A toothed rack in a pneumatic actuator is pushed away from its pinion, and this pad behind it slides on the 83 mm cylinder bore to hold it in mesh. The rack's back is a flat strip 5.6 mm wide, 38.24 mm from the bore axis at the pad's middle and leaning 0.7 degrees towards the axis at the rack's free end, with two holes of 3 mm, 5 mm deep and 14 mm apart along the stroke. It must carry 1.7 kN if the valve jams open, and slide 25.9 mm each way for a million cycles in grease at 0 to 60 °C; each actuator has two, so 6,000 are needed a year.

The pad has to slide on a greased aluminium bore without scoring it, so it is moulded in acetal, 16 x 24 mm.

Its outer face is curved to a radius of 41.42 mm, 0.08 mm inside the bore. It therefore meets the bore over an area, where a flat pad would run on its two long edges. That leaves about 3.2 mm of thickness in the middle. The rack's flat strip presses on it with 1,700 / (5.6 x 24 - 14) = 14 MPa, the 14 mm² being the two holes.

The back leans 0.7 degrees with the rack, which keeps the sliding face parallel to the bore. The pad is thus 0.3 mm thicker at the rack's free end. Fitted the wrong way round, it would stand about 0.2 mm into the bore, so assembly must watch its direction. The outline and the pegs are the same both ways round, and 0.3 mm is too little to see, so a sunk dot in the sliding face marks the thicker end, which goes to the rack's free end. The dot is 2 mm across and 0.5 mm deep, 9 mm from the middle.

Two pegs, 3 mm long and 0.09 mm oversize, press into the holes. They hold the pad during assembly and carry it along with the rack.

CAD program (FreeCAD, mm):

```python
"""Rack guide. The origin is the middle of its back, on the rack's strip; z points out to the bore, y to the rack's free end, where the pad is thicker."""

from math import radians, sqrt, tan
import FreeCAD as App
import Part
from FreeCAD import Vector

GRIP = 0.09  # interference of pushed-on mouldings
BORE = 83
RACK_L = 59.5
RACK_BACK = 38.8
RACK_DRAFT = 0.7
GUIDE_AT, GUIDE_L, GUIDE_W, GUIDE_PEGS, PEG_D, PEG_L = -46, 24, 16, (-7, 7), 3, 4
MARK_AT, MARK_D, MARK_DEPTH = 9, 2, 0.5  # a sunk dot shows the thicker end
GUIDE_SEAT = App.Placement(
    Vector(-RACK_BACK - GUIDE_AT * tan(radians(RACK_DRAFT)), 0, GUIDE_AT),
    App.Rotation(Vector(0, 1, 0), Vector(), Vector(-1, 0, -tan(radians(RACK_DRAFT))), "ZXY"),
)


def rounded_rectangle(width, length, radius, z):
    x, y = width / 2, length / 2
    i, j = x - radius, y - radius
    m = radius * sqrt(0.5)
    curves = [
        Part.LineSegment(Vector(-i, -y, z), Vector(i, -y, z)),
        Part.Arc(Vector(i, -y, z), Vector(i + m, -j - m, z), Vector(x, -j, z)),
        Part.LineSegment(Vector(x, -j, z), Vector(x, j, z)),
        Part.Arc(Vector(x, j, z), Vector(i + m, j + m, z), Vector(i, y, z)),
        Part.LineSegment(Vector(i, y, z), Vector(-i, y, z)),
        Part.Arc(Vector(-i, y, z), Vector(-i - m, j + m, z), Vector(-x, j, z)),
        Part.LineSegment(Vector(-x, j, z), Vector(-x, -j, z)),
        Part.Arc(Vector(-x, -j, z), Vector(-i - m, -j - m, z), Vector(-i, -y, z)),
    ]
    return Part.Wire([c.toShape() for c in curves])


height = 5
inset = height * tan(radians(3))
part = Part.makeLoft([
    rounded_rectangle(GUIDE_W, GUIDE_L, 2, 0),
    rounded_rectangle(GUIDE_W - 2 * inset, GUIDE_L - 2 * inset, 2 - inset, height),
], True, True)

bore = Part.makeCylinder(BORE / 2 - 0.08, 2 * RACK_L, Vector(0, 0, -RACK_L))
part = part.common(bore.transformed(GUIDE_SEAT.inverse().toMatrix()))

face = BORE / 2 - 0.08 - RACK_BACK - (GUIDE_AT - MARK_AT) * tan(radians(RACK_DRAFT))  # height of the sliding face at the dot
part = part.cut(Part.makeCylinder(MARK_D / 2, height, Vector(0, MARK_AT, face - MARK_DEPTH)))

pegs = [Part.makeCylinder((PEG_D + GRIP) / 2, PEG_L - 1, Vector(0, y, 1 - PEG_L)) for y in GUIDE_PEGS]
result = part.multiFuse(pegs).removeSplitter()
Part.show(result)
```
